A laboratory dispenser pushes salt solution out of a glass barrel, and draws it in again to refill. This part is its piston.

Interfaces:
- Barrel: precision glass, 50 mm H7 bore, 127 mm stroke.
- Seal: one FKM O-ring, 44.5 x 3 mm.
- Rod: 16 mm in diameter with a flat shoulder, then an M10 stud 24 mm long whose first 3.4 mm is a plain relief.

Conditions:
- Up to 275 N in either direction when the outlet is blocked.
- Mildly acidic solution, which must not touch the rod.
- It may never scratch the glass, even if the rod is slightly out of line.
- Room temperature, varying by 15 K.

Quantity: 30 a year.

PTFE resists the solution and cannot scratch glass, so the piston is turned from PTFE rod. It is 49.6 mm in diameter. PTFE grows by about 0.09 mm over 15 K, and by some 0.16 mm more as its crystals change form at about 19 °C. The 0.4 mm of clearance absorbs the whole 0.25 mm. At 34 mm long it has a land on each side of the seal to keep it straight.

The O-ring's groove is 44.7 mm in diameter and 4.15 mm wide. That leaves 2.65 mm for a 3 mm cord, a squeeze of 12 %, and the ring fills 64 % of the groove. The groove's floor moves by up to 0.11 mm with the temperature, so the squeeze can lie anywhere from 8 to 15 %, or 0.24 mm at the least, which still seals.

A blind M10 thread 25 mm deep takes the whole stud. The drill stops 3.4 mm short of the wet face, so no solution reaches the rod. Pushing, the rod's shoulder presses with 275 N on 122 mm², or 2.2 MPa. Both rims are chamfered 0.5 mm to enter the barrel.

CAD program (build123d, mm):

```python
"""Piston."""

import math
from build123d import *

PISTON_D, PISTON_L, PISTON_GROOVE_D, PISTON_GROOVE_W, PISTON_THREAD = 49.6, 34, 44.7, 4.15, 25  # O-ring 44.5 x 3, squeezed by 12 %
PITCH = {3: 0.5, 4: 0.7, 5: 0.8, 6: 1, 10: 1.5, 12: 1.75}
LEAD_IN = 0.5
DOWN = (Align.CENTER, Align.CENTER, Align.MAX)
CUT = Mode.SUBTRACT
Z = Vector(0, 0, 1)


def at(origin, z=Z, x=None):
    """The place at origin whose z axis points along z."""
    return Location(Plane(origin=origin, z_dir=z, x_dir=x))


def pair(pitch, middle=0):
    return [middle - pitch / 2, middle + pitch / 2]


def spun(*profile):
    """The solid that a closed (r, z) profile gives about z."""
    with BuildPart() as solid:
        with BuildSketch(Plane.XZ):
            with BuildLine():
                Polyline(*profile, close=True)
            make_face()
        revolve(axis=Axis.Z)
    return solid.part


def drill_point(d):
    return d / 2 / math.tan(math.radians(59))


def bored(d, depth, places):
    with Locations(*places):
        Cylinder(d / 2, depth, align=DOWN, mode=CUT)


def drilled(d, depth, places):
    tool = spun((0, 0), (d / 2, 0), (d / 2, -depth), (0, -depth - drill_point(d)))
    with Locations(*places):
        add(tool, mode=CUT)


def tapped(d, depth, places, pitch=None):
    """A blind thread, drilled two pitches deeper."""
    pitch = pitch or PITCH[d]
    bored(d, depth, places)
    drilled(d - pitch, depth + 2 * pitch, places)


r, groove = PISTON_D / 2, pair(PISTON_GROOVE_W, PISTON_L / 2)
with BuildPart() as piston:
    add(spun((0, 0), (r - LEAD_IN, 0), (r, LEAD_IN), (r, groove[0]), (PISTON_GROOVE_D / 2, groove[0]), (PISTON_GROOVE_D / 2, groove[1]), (r, groove[1]),
             (r, PISTON_L - LEAD_IN), (r - LEAD_IN, PISTON_L), (0, PISTON_L)))
    tapped(10, PISTON_THREAD, [at((0, 0), -Z)])

result = piston.part
```
